The back wall of a benchtop diluter holds the mains inlet and the serial socket, and the cover hooks onto its top edge. Measured in mm from the middle of its inner face at bench height, the steel floor's top is at z = 14 with M4 nuts at x = ±72, 9 in front of that face, and a shelf's lip touches the face with M4 nuts at x = ±55, z = 56.5. The inlet needs a cut-out of 58 x 28 at (-42, 35.5) with M3 screws 67 apart, and the socket one of 19.6 x 11.2 at (28, 36) with M3 posts 25 apart; the cover takes eight tongues at 20.7 pitch, up to 10 wide, above z = 96.5. Plugs are pushed in by hand, spills reach its foot, and the yearly need is 300.

Plugging in pushes the wall forward, so it is held both below and above the sockets: by a foot on the floor and by the shelf's lip at z = 56.5. With the inlet between these two lines, 1.5 mm sheet is enough. It is 304 because the foot can stand in salt water, where plated steel would soon rust. Salt water left in the gap under the foot pits 304 too in time, so spills must be rinsed off and dried.

The laser cuts everything, including the tongues, and one bend makes the foot, 17 mm long. The wall is 174 mm wide, which covers the outer tongues at x = ±72.5 and the foot's screws.

Each tongue is 10 mm wide at its root and tapers to 4.5 mm over its upper half, so the cover finds all eight when it is lowered. The inlet's screws go into pressed-in M3 nuts, so it comes out from behind without a spanner inside. The socket's posts pass through 3.1 mm holes.

CAD program (build123d, mm):

```python
"""Rear plate. Its teeth hook into the cover. The origin is at bench height, 14 below the steel floor's top, under the middle of its inner face."""

from build123d import *

SIDES = (-1, 1)
CLEAR = {3: 3.4, 4: 4.5, 5: 5.5, 6: 6.6}
CLINCH = {3: (4.2, 6.3, 1.5), 4: (5.4, 7.9, 2), 5: (6.4, 8.7, 2), 6: (8.7, 11, 4)}  # shank, body, height
THICK, THIN = 2, 1.5
FOOT_H = 12
DECK = FOOT_H + THICK
REAR_Y, REAR_W, REAR_TOP = 141, 174, 96.5
TEETH, TOOTH_PITCH, TOOTH_W, TOOTH_TIP, TOOTH_H = 8, 20.7, 10, 4.5, 10.5
REAR_FOOT_L = 17
REAR_FOOT_SCREWS = [(s * 72, 132) for s in SIDES]
LIP_SCREWS = [(s * 55, 56.5) for s in SIDES]
INLET_AT = (-42, 35.5)
INLET_CUT = (58, 28)
INLET_EARS = 67
SERIAL_AT = (28, 36)
SERIAL_CUT = (19.6, 11.2)
SERIAL_EARS = 25
PANEL_SCREWS, JACK_POSTS = ([(x + s * ears / 2, z) for s in SIDES] for (x, z), ears in ((INLET_AT, INLET_EARS), (SERIAL_AT, SERIAL_EARS)))
JACK_HOLE = 3.1


def strip(plane, points, thickness):
    """Section of a bent sheet whose middle line runs through the points."""
    with BuildSketch(plane) as section:
        with BuildLine():
            FilletPolyline(*points, radius=1.5 * thickness)
        trace(line_width=thickness)
    return section.sketch.clean()


def both_halves(half):
    """A right-hand outline and its mirror image, as one list of corners."""
    return [*half, *((-x, y) for x, y in reversed(half) if x)]


m = THIN / 2
with BuildPart() as plate:
    extrude(strip(Plane.YZ, [(THIN - REAR_FOOT_L, DECK + m), (m, DECK + m), (m, REAR_TOP)], THIN), amount=REAR_W / 2, both=True)
    with BuildSketch(Plane.XZ):
        with Locations((0, REAR_TOP)), GridLocations(TOOTH_PITCH, 0, TEETH, 1):
            Polygon(*both_halves([(TOOTH_W / 2, 0), (TOOTH_W / 2, TOOTH_H / 2), (TOOTH_TIP / 2, TOOTH_H)]), align=None)
    extrude(amount=-THIN)
    with BuildSketch(Plane.XZ):
        for at, cut in ((INLET_AT, INLET_CUT), (SERIAL_AT, SERIAL_CUT)):
            with Locations(at):
                RectangleRounded(*cut, 1)
        with Locations(*PANEL_SCREWS):
            Circle(CLINCH[3][0] / 2)
        with Locations(*JACK_POSTS):
            Circle(JACK_HOLE / 2)
        with Locations(*LIP_SCREWS):
            Circle(CLEAR[4] / 2)
    extrude(amount=-THIN, mode=Mode.SUBTRACT)
    with Locations(*((x, y - REAR_Y, DECK) for x, y in REAR_FOOT_SCREWS)):
        Hole(CLEAR[4] / 2)

result = plate.part
```
